Two cross bars of a drone's landing gear lie parallel, 356 mm apart between axes, and this part holds them at that distance. Each bar carries a fitting with a blind socket facing the other. The socket has a 16.3 mm bore, a floor 11 mm from the bar's axis and a 1.4 mm radius round that floor. An M4 bolt crosses each socket 26 mm from the bar's axis; the two bolts are parallel.

If one foot catches on landing, expect 200 N along the part, either way. It lives in spray and mud, and 1,000 are needed a year.

The load is small, so a plain tube with two holes is enough: 16 x 1.5 mm in 6061-T6. Buckling is no concern, as the Euler load over 332 mm is about 11 kN against 200 N. What the wall must bear is the bolt: 200 N over two 1.5 mm walls and a 4 mm bolt is 17 MPa.

I saw it to 332 mm. That leaves about 1 mm to each socket's floor, so the ends clear most of the corner radius and don't wedge the fittings apart. The 4.5 mm holes are 304 mm apart, drilled through both walls in line. Anodising protects the tube from spray residue.

The part in OpenSCAD (millimetres):

```openscad
/* Side brace: it lies along z, with z = 0 midway between the two bars' axes; its bolts lie along x. */

$fn = 96;
eps = 0.5;

CLEAR = 4.5;  // ISO 273 clearance hole for M4
LEG_WALL = 1.5;
LEG_Y = [143, -213];
BAR_D = 16;
TEE_WALL = 2.8;
TEE_PLAY = 0.3;
TEE_BLEND = 1.4;
BRACE_TEE = [BAR_D, 26, BAR_D, 38, 26];

LEG_PITCH = LEG_Y[0] - LEG_Y[1];

// The floor of a tee's socket, from the axis of the tube that runs through.
function tee_floor(tee) = tee[0] / 2 + TEE_PLAY / 2 + TEE_WALL;

BRACE_L = LEG_PITCH - 2 * (tee_floor(BRACE_TEE) + TEE_BLEND - TEE_PLAY);

// A hole along x through both walls of a round tube.
module cross_hole(z, tube_d, d = CLEAR) {
    translate([0, 0, z])
        rotate([0, 90, 0])
            cylinder(d = d, h = tube_d + 2, center = true);
}

module tube(d, wall, length) {
    difference() {
        cylinder(d = d, h = length, center = true);
        cylinder(d = d - 2 * wall, h = length + 2 * eps, center = true);
    }
}

difference() {
    tube(BAR_D, LEG_WALL, BRACE_L);
    for (s = [-1, 1])
        cross_hole(s * (LEG_PITCH / 2 - BRACE_TEE[4]), BAR_D);
}
```
